The open side of a rail-mounted controller needs closing, and the electrician wants somewhere to tie the cables there. The load is 10 N of cable hanging down the cabinet.

x runs up the cabinet, z forward from the controller's back; depth is measured in from the side face. The plate slides on toward the rail over the last 10.5 mm.

- At both ends the side face stops at x ±47.4. Behind it, from 0.7 to 1.4 mm deep, the edge is undercut at 45° to ±46.7. This runs from a floor at z 10.6 to z 21.
- A pocket 9 mm wide and 1 mm deep, centred at x -8, runs from z 7 to 10.6.
- The rail passes from x -27.4, where the base stops it when the controller is lifted off, to 10.5, with its front face at z 7.
- Cover the side up to z 39; a rib starts just above, at the upper end. It lies outside x 49.3, and the plate must slide past it.

Stay within 7 mm of the side face. It must come off by hand. 0 to 55 °C, 10,000 a year.

Sliding on and off by hand suggests one springy moulding without fasteners, here in flame-retardant polycarbonate, 1.5 mm thick and 2 mm in the front part.

Lips at both ends slide behind the undercut edges and stop on their floor. In the middle, a barb on a tongue 7.6 mm wide drops into the pocket. To get there the plate bows outward by 0.75 mm over its 95 mm length, a strain of only about 0.1 %. A small ledge gives the thumb a hold. The rear edge is cut away for the rail.

The cable eye grows from the same tongue: a tab 1.5 mm thick with a 4.6 × 2.6 mm hole, ending 5.8 mm from the side face. With 10 N hanging down the cabinet, the 1.4 mm webs beside the hole see about 5 × 1.3 / 0.49 = 13 MPa.

The easy bowing has a price. A sideways pull of a few newtons on the eye can lift the barb out, so cables should be tied to hang straight down.

The model, in CadQuery:

```python
"""End plate. x and z are the controller's; y runs into it, with the side face at y -1."""

import cadquery as cq

BOTH = (1, -1)
WALL = 1.5
PLAY = 0.2  # between the barb and the front end of its pocket
LAND_Y = -1
SIDE_Y = 0.4
LAND_END, DOVETAIL = 46.7, 0.9
RAIL_X = -9
CHANNEL_W = 39
LIFT_X = -27.4
PLATE_END, PLATE_Y, PLATE_Z, PLATE_STEP = 49.2, LAND_Y - 0.15, (3.6, 39), 20.4
CATCH_X, CATCH_Z, EYE_Y = -8, 10.6, -6.8


def upright(y):
    """The (x, z) workplane at y, extruding towards -y."""
    return cq.Workplane("XZ", origin=(0, y, 0))


def plate_lip_windows():
    middle = (CATCH_Z + PLATE_STEP) / 2
    return (
        upright(PLATE_Y)
        .pushPoints([(way * (LAND_END + DOVETAIL / 2), middle) for way in BOTH])
        .rect(DOVETAIL + 0.4, PLATE_STEP - CATCH_Z)
        .extrude(5)
    )


low, high = PLATE_Z
face, flange, notch = PLATE_Y - WALL, LAND_END + DOVETAIL + 0.2, {1: RAIL_X + CHANNEL_W / 2 + 0.3, -1: LIFT_X}

plate = (
    upright(SIDE_Y - 0.15)
    .center(0, (low + high) / 2)
    .rect(2 * PLATE_END, high - low)
    .extrude(SIDE_Y - 0.15 - face)
    .edges("|Y")
    .fillet(0.8)
)
step = (
    upright(face)
    .center(0, (PLATE_STEP + high) / 2)
    .rect(2 * PLATE_END, high - PLATE_STEP)
    .extrude(0.5)
    .edges("|Y")
    .fillet(0.8)
)
plate = plate.union(step)
plate = plate.cut(upright(1).rect(2 * flange, 100).extrude(1 - PLATE_Y))
plate = plate.cut(
    upright(1)
    .polyline([
        (notch[1] + 1.2, low),
        (notch[1], low + 2.2),
        (notch[1], CATCH_Z),
        (notch[-1], CATCH_Z),
        (notch[-1], low + 2.2),
        (notch[-1] - 1.2, low),
    ])
    .close()
    .extrude(6)
)
plate = plate.cut(plate_lip_windows())

for way in BOTH:
    lip = (
        cq.Workplane("XY", origin=(0, 0, CATCH_Z))
        .polyline([
            (way * flange, LAND_Y + 0.5),
            (way * flange, SIDE_Y - 0.15),
            (way * (flange - 0.75), SIDE_Y - 0.15),
        ])
        .close()
        .extrude(PLATE_STEP - CATCH_Z)
    )
    plate = plate.union(lip)

plate = plate.cut(
    upright(face + 0.4)
    .pushPoints([(way * (flange + 0.7), (26.5 + 37) / 2) for way in BOTH])
    .rect(3, 37 - 26.5)
    .extrude(3)
)
plate = plate.cut(
    upright(1)
    .pushPoints([(CATCH_X + way * 4.5, CATCH_Z) for way in BOTH])
    .rect(1.4, 10)
    .extrude(6)
    .edges("|Y")
    .fillet(0.65)
)

# Thumb ledge, and the centre catch with its cable-tie eye
ledge = (
    cq.Workplane("XY", origin=(CATCH_X, face - 0.5, PLATE_STEP - 0.1))
    .rect(7, 2.4)
    .extrude(1.1)
    .edges("|Z")
    .fillet(0.8)
)
eye = (
    cq.Workplane("XY", origin=(0, 0, CATCH_Z))
    .polyline([
        (CATCH_X - 3.8, PLATE_Y),
        (CATCH_X - 3.7, EYE_Y),
        (CATCH_X + 3.7, EYE_Y),
        (CATCH_X + 3.8, PLATE_Y),
    ])
    .close()
    .extrude(-WALL)
    .edges("|Z")
    .edges("<Y")
    .fillet(2)
)
eye_hole = (
    cq.Workplane("XY", origin=(CATCH_X, face - 1.5, CATCH_Z))
    .rect(4.6, 2.6)
    .extrude(-WALL)
    .edges("|Z")
    .fillet(0.8)
)
barb = (
    cq.Workplane("YZ", origin=(CATCH_X - 3, 0, 0))
    .polyline([
        (PLATE_Y, CATCH_Z - WALL),
        (PLATE_Y + 0.9, CATCH_Z - 0.4),
        (PLATE_Y + 0.9, CATCH_Z - PLAY),
        (PLATE_Y, CATCH_Z - PLAY),
    ])
    .close()
    .extrude(6)
)
plate = plate.union(ledge).union(eye).cut(eye_hole).union(barb)

result = plate
```
